Unused round ports in a fluorescence instrument have to be closed against room light and splashes, by something a user can pull out and push back without tools. The ports are 11 mm across, at least 23 mm from centre to centre, and go through plastic walls of 3 mm in the housing and 2 mm in the sample chamber, and one design must serve both. Seven ports in each of 1,000 instruments make 7,000 a year, and all are wiped with 70% ethanol.

Black EPDM is opaque, bears ethanol and springs back, so one compression-moulded piece can both seal and hold itself.

The stem is 10.9 mm across and slips into the 11 mm port. Behind the wall it swells to a bead of 11.6 mm, 4 mm below the rim. The slope up to that bead begins at 1.0 mm, so that one plug presses on the port's inner edge and draws the rim down in both walls: the stem is 11.13 mm across at 2 mm and 11.37 mm at 3 mm. A slope that begins at 1.8 mm suits only the thicker wall. In the 2 mm wall the stem is then still only 10.96 mm across at that edge and outgrows the port 0.1 mm behind it, so the plug stays in but sits loose, and a splash can creep past it.

The stem is hollow, with a wall of 1.0 to 1.9 mm, so the bead can fold inward on its way through; a solid stem would have to be squeezed as a whole. Its tip narrows to 9.8 mm to find the hole.

The 15 mm head covers the port by 2 mm all round, and its underside is bevelled at the edge so that a fingernail gets under it.

The model, in OpenSCAD:

```openscad
// Plug. A blanking plug: a bead on its hollow stem holds it, and a nail goes under its bevelled rim.

$fn = 96;

PORT_D = 11;

r = PORT_D / 2;
rim_r = 7.5;
top_z = 1.8;
rim_fillet = 0.8;

rotate_extrude()
    polygon(concat(
        [[0, top_z]],
        [for (a = [90:-5:0])
            [rim_r - rim_fillet + rim_fillet * cos(a),
             top_z - rim_fillet + rim_fillet * sin(a)]],
        [
            [rim_r, 0.7],
            [6.5, 0],
            [r - 0.05, 0],
            [r - 0.05, -1],  // the slope begins within the 2 mm wall, to press there too
            [r + 0.3, -4],
            [r - 0.6, -6.5],
            [r - 1.6, -6.5],
            [r - 1.7, -0.2],
            [0, -0.2]
        ]
    ));
```
